A pneumatic slide needs its moving table, 1,500 a year. Datum, slide retracted: x back from the housing's front face, y from the centre plane, z from the load face.

- Two guide rails, 124 × 10.5 × 12 mm, seated at z = 12, track faces at y = ±13.5, front ends at x = 34. M4 screws at y = ±20, x = 46 to 146, every 20 mm. Play must be adjustable to zero from one side. Between them a fixed rail, 21 mm wide, reaches down to z = 13.
- Drive plate on the front at x = −3: six M5 screws, two 4 mm dowels.
- Housing above z = 25. Its lugs, beyond y = ±31 and down to z = 3.5, stand at x = 2.5 to 15.5 (−y) and 102.5 to 120 (+y). The table moves 80 mm forward past them.
- M16 × 1 stop at y = −41.5, z = 13.5, locked at x = 118; stop cup, 16.03 mm shank, at y = 41.5, seated at x = 96.5. Each takes 2,750 N.
- Load: M6 on a 40 mm grid, 9 mm centring sleeves.
- The housing's M6 mounting screws, heads 10 mm wide, at y = 0, x = 29, 69 and 109, go in and are tightened through the table.

The lugs decide the outline. Beside a 60 mm wide waist I mill each side down to a 3 mm roof at the front, which clears the lug there by 0.5 mm, and cut it right away at the rear. One block is left standing on each side: 17 mm long for the threaded stop, 15.5 mm for the cup. The recess ahead of the cup's block saves moving mass.

A 6063-T6 channel profile is the blank, because the middle is open along its whole length. It is milled from five sides and anodised.

The rails lie in beds with 12 mm of metal below, enough for the M6 threads and their centring seats. Each rail butts on a shoulder at x = 34. The bed on the −y side is 0.3 mm wider than its rail needs. Five M4 set screws in the 5.7 mm wall on the −y side push that rail inward until the play is gone, and then its own screws are tightened. The other rail bears on the far wall.

The model, in CadQuery:

```python
"""Table, drawn upside down: its top, the load face, is z = 0."""

from math import radians, tan
import cadquery as cq

LENGTH = 162
WIDTH = 104
SIDE = WIDTH / 2
DECK_Z = 25  # the housing's face toward the table
EDGE = 0.5  # chamfer of long edges
LEAD = 0.3  # lead-in of seats
TAP_DRILL = {3: 2.5, 4: 3.3, 5: 4.2, 6: 5, 8: 6.8}
CLEARANCE = {3: 3.4, 4: 4.5, 5: 5.5, 6: 7}
COUNTERBORE = {4: 8, 5: 9.5, 6: 14}
RUN_OUT = 3  # drilled beyond a blind thread
MOUNT_X = [29 + 40 * k for k in range(3)]
ACCESS_D = 11
YOKE_GAP = 3
TABLE_FRONT = -YOKE_GAP
TABLE_H = 24
WAIST_Y, ROOF_T, FRONT_WALL, RECESS_R = 30, 3, 2.5, 3.5
PRELOAD_X = [46, 71, 88, 125, 150]
PRELOAD_Z = 21
SIGHT_X, SIGHT_Z, SIGHT_D = 65, 22.5, 4.5
LOAD_SEAT_D, LOAD_SEAT_DEEP = 9, 2.1  # M6 load holes with seats for 9 mm centring sleeves
ROW_Y, GRID, GRID_X = 20, 40, 76  # rows and middle of the hole grid in the table's top
TABLE_LOAD_HOLES = [(y, GRID_X + k * GRID) for y in (-ROW_Y, ROW_Y) for k in (-1, 0, 1)]  # (y, x)
OUTER_X = GRID_X + GRID / 2  # middle of the outer rails
OUTER_SCREW_X = [(k - 2.5) * GRID / 2 for k in range(6)]
TABLE_SCREWS = [(y, OUTER_X + x) for y in (-ROW_Y, ROW_Y) for x in OUTER_SCREW_X]  # (y, x)
TABLE_SCREW_SUNK = 4.5
YOKE_ROW_Z = 7
YOKE_TIE_Z = 18.5
YOKE_THREAD = 12
# Yoke screws and dowels as (z, y)
YOKE_SCREWS = [(YOKE_ROW_Z, y) for y in (-8, 8)] + [(z, y) for y in (-24, 24) for z in (YOKE_ROW_Z, YOKE_TIE_Z)]
YOKE_DOWELS = [(YOKE_ROW_Z, y) for y in (-16, 16)]
DOWEL_IN = 6
DOWEL_DRILL = 3.8
DOWEL_TIGHT = 3.98
OUTER_L = 124
CENTRE_W = 21
OUTER_W = 10.5
RAIL_GAP = 3
OUTER_FRONT, OUTER_REAR = OUTER_X - OUTER_L / 2, OUTER_X + OUTER_L / 2
TRACK_H = 6.5  # from a rail's seat to the balls' centres
BALL_Y, BALL_Z = (CENTRE_W + RAIL_GAP) / 2, DECK_Z - TRACK_H
OUTER_Y = BALL_Y + RAIL_GAP / 2  # an outer rail's track face
BED_Z, BED_Y, BED_SLACK = BALL_Z - TRACK_H, OUTER_Y + OUTER_W, 0.3  # the outer rails' beds in the table
CHANNEL_Y, BED_CORNER_D, BED_CORNER_PAST = 14, 8, 1  # the channel ahead of the beds; the relief beside the shoulder that a rail butts on
STOP_Y, STOP_Z = 41.5, 13.5
STOP_D = 16
CUP_SEAT_D = 16
STOP_BLOCK = (101, 118)  # on the table, near side: holds the extension stop
CUP_BLOCK = (81, 96.5)  # on the table, far side: holds a cup
FROM_FRONT = (False, True, False)  # boxes start at their front and underside


def drill(d, depth):
    """The space of a blind hole that ends in the point of a 140 degree drill."""
    tip = d / 2 / tan(radians(70))
    return (
        cq.Workplane("XZ")
        .polyline([(0, 0), (d / 2, 0), (d / 2, -depth), (0, -depth - tip)])
        .close()
        .revolve(360, (0, 0), (0, 1))
        .val()
    )


# The section with its channel
table = (
    cq.Workplane("XY", origin=(TABLE_FRONT, 0, 0))
    .box(LENGTH, WIDTH, TABLE_H, centered=FROM_FRONT)
    .edges("|X")
    .chamfer(EDGE)
)
channel = cq.Workplane("XY", origin=(TABLE_FRONT, 0, BED_Z)).box(
    LENGTH, 2 * CHANNEL_Y, TABLE_H, centered=FROM_FRONT
)
table = table.cut(channel)

# Beds for the outer rails, each with a shoulder at its front and a lead-in along its wall
beds = (
    cq.Workplane("XY", origin=(OUTER_FRONT, -BED_SLACK / 2, BED_Z))
    .box(LENGTH, 2 * BED_Y + BED_SLACK, TABLE_H, centered=FROM_FRONT)
    .rarray(1, 2 * BED_Y + BED_SLACK - BED_CORNER_D, 1, 2)
    .slot2D(2 * BED_CORNER_PAST + BED_CORNER_D, BED_CORNER_D)
    .extrude(TABLE_H)
)
table = table.cut(beds)
rim = cq.selectors.BoxSelector((0, -WAIST_Y, TABLE_H - 1), (OUTER_REAR, WAIST_Y, TABLE_H + 1))
table = table.faces(">Z").edges(rim).chamfer(EDGE)

# On each side a roofed recess, a block, and an open notch behind it
recess_front = TABLE_FRONT + FRONT_WALL
for way, (start, end) in ((-1, STOP_BLOCK), (1, CUP_BLOCK)):
    side_y = way * (WAIST_Y + SIDE / 2)
    recess = (
        cq.Workplane("XY", origin=(recess_front, side_y, ROOF_T))
        .box(start - recess_front, SIDE, TABLE_H, centered=FROM_FRONT)
        .edges("|Z")
        .fillet(RECESS_R)
    )
    notch = cq.Workplane("XY", origin=(end, side_y, 0)).box(LENGTH, SIDE, TABLE_H, centered=FROM_FRONT)
    table = table.cut(recess).cut(notch)

stop_face = cq.Workplane("YZ", origin=(STOP_BLOCK[1], 0, 0))
cup_face = cq.Workplane("YZ", origin=(CUP_BLOCK[1], 0, 0))
table = (
    table.copyWorkplane(stop_face)
    .pushPoints([(-STOP_Y, STOP_Z)])
    .hole(STOP_D, STOP_BLOCK[1] - STOP_BLOCK[0] + RECESS_R)
    .copyWorkplane(cup_face)
    .pushPoints([(STOP_Y, STOP_Z)])
    .cskHole(CUP_SEAT_D, CUP_SEAT_D + 2 * LEAD, 90, CUP_BLOCK[1] - CUP_BLOCK[0] + RECESS_R)
)

# Top: load holes, rail screws, access to the mounting screws
top = cq.Workplane("YX")
table = (
    table.copyWorkplane(top)
    .pushPoints(TABLE_LOAD_HOLES)
    .hole(6, BED_Z)
    .copyWorkplane(top)
    .pushPoints(TABLE_LOAD_HOLES)
    .cskHole(LOAD_SEAT_D, LOAD_SEAT_D + 2 * LEAD, 90, LOAD_SEAT_DEEP)
    .copyWorkplane(top)
    .pushPoints(TABLE_SCREWS)
    .cboreHole(CLEARANCE[4], COUNTERBORE[4], TABLE_SCREW_SUNK, BED_Z)
    .copyWorkplane(top)
    .pushPoints([(0, x) for x in MOUNT_X])
    .cskHole(ACCESS_D, ACCESS_D + 2 * LEAD, 90, BED_Z)
)

# Front: the yoke's screws and dowels
front = cq.Workplane("ZY", origin=(TABLE_FRONT, 0, 0))
tap_drill = drill(TAP_DRILL[5], YOKE_THREAD + RUN_OUT)
dowel_drill = drill(DOWEL_DRILL, DOWEL_IN + 1)
table = (
    table.copyWorkplane(front)
    .pushPoints(YOKE_SCREWS)
    .cutEach(lambda loc: tap_drill.moved(loc), True)
    .copyWorkplane(front)
    .pushPoints(YOKE_SCREWS)
    .hole(5, YOKE_THREAD)
    .copyWorkplane(front)
    .pushPoints(YOKE_DOWELS)
    .cutEach(lambda loc: dowel_drill.moved(loc), True)
    .copyWorkplane(front)
    .pushPoints(YOKE_DOWELS)
    .cskHole(DOWEL_TIGHT, DOWEL_TIGHT + 2 * LEAD, 90, DOWEL_IN)
)

# Near wall: preload screws, and a sight hole onto the rail that they set
near_wall = cq.Workplane("XZ", origin=(0, -WAIST_Y, 0))
table = (
    table.copyWorkplane(near_wall)
    .pushPoints([(x, PRELOAD_Z) for x in PRELOAD_X])
    .hole(4, WAIST_Y - BED_Y)
    .copyWorkplane(near_wall)
    .pushPoints([(SIGHT_X, SIGHT_Z)])
    .hole(SIGHT_D, WAIST_Y - BED_Y)
)

result = table
```
